Please design the cover for the service opening of a pneumatic valve box. Fitters open it to reach valves and tubes while the rest of the box stays mounted.

The opening is 114 mm wide and 223 mm high with 8 mm corners, in a flat face of 1.2 mm steel sheet. Taking its centre as datum, four M4 nuts are fixed behind the face, 47 mm to each side and 120.5 mm up and down. The flat face ends 64 mm to each side, 129 mm above and 143 mm below.

It has to keep out dust and stray fingers in a moulding shop with oil mist. There is no pressure inside. It should match the painted box. Quantity: 400 a year.

With no pressure and a flat face behind it, a flat plate is all this needs. I cut it by laser from 1.2 mm DC01, the thickness of the box itself, and powder coat it white to match. No bend means no tool and nothing to align.

The plate is 126 by 255 mm. That covers the opening by 6 mm at the sides and by 16 mm at top and bottom, where the screws need the room. It also stays on the flat: 63 of the 64 mm to each side and 127.5 of the 129 mm above.

The four holes are 4.8 mm for M4 screws, so the lid goes on easily even when nuts and paint vary a little. They lie 7 mm from the top and bottom edges, enough for a button head to rest fully on the sheet. The corners have a radius of 6 mm, so they don't catch hands or sleeves.

CAD program (build123d, mm):

```python
"""Valve lid. Opens the valve box to its tubes and valves while the rest of the box stays mounted.

The centre of the opening lies at x = 17, z = 457.5, and the face of the box at y = 160; z points up and y out of the box.
"""

from build123d import *

Y = Vector(0, 1, 0)
Z = Vector(0, 0, 1)
CUT = Mode.SUBTRACT
BOX_T = 1.2
HOOD_FACE = 160
LID = (-46, 80, 330, 585)
LID_SCREWS = [(x, z) for x in (-30, 64) for z in (337, 578)]


def outline(corners, plane=Plane.XY):
    """A sketch through corners (u, v), or (u, v, radius) where they are rounded."""
    if sum(a[0] * b[1] - a[1] * b[0] for a, b in zip(corners, corners[1:] + corners[:1])) < 0:
        corners = corners[::-1]
    with BuildSketch(plane) as sketch:
        Polygon(*[c[:2] for c in corners], align=None)
        for u, v, radius in (c for c in corners if len(c) == 3 and c[2]):
            fillet(sketch.vertices().sort_by_distance((u, v, 0))[0], radius)
    return sketch.sketch


def oblong(u0, u1, v0, v1, radius=0):
    return [(u0, v0, radius), (u1, v0, radius), (u1, v1, radius), (u0, v1, radius)]


def prism(corners, plane, length, mode=Mode.ADD):
    return extrude(outline(corners, plane), amount=length, dir=plane.z_dir, mode=mode)


def turned(profile, at=(0, 0, 0), way=Z, mode=Mode.ADD):
    """A body of revolution through (radius, length) corners, from at along way."""
    axes = Plane(at, z_dir=way)
    corners = list(dict.fromkeys([(0, profile[0][1]), *profile, (0, profile[-1][1])]))
    return revolve(outline(corners, Plane(at, axes.x_dir, -axes.y_dir)), Axis(at, way), mode=mode)


def rod(d, start, end, at=(0, 0, 0), way=Z, mode=Mode.ADD):
    turned([(d / 2, start), (d / 2, end)], at, way, mode)


def across(y):
    """The XZ plane at y; it faces -y."""
    return Plane.XZ.offset(-y)


with BuildPart() as lid:
    prism(oblong(*LID, 6), across(HOOD_FACE + BOX_T), BOX_T)
    for x, z in LID_SCREWS:
        rod(4.8, 0, BOX_T, (x, HOOD_FACE, z), Y, CUT)

result = lid.part
```
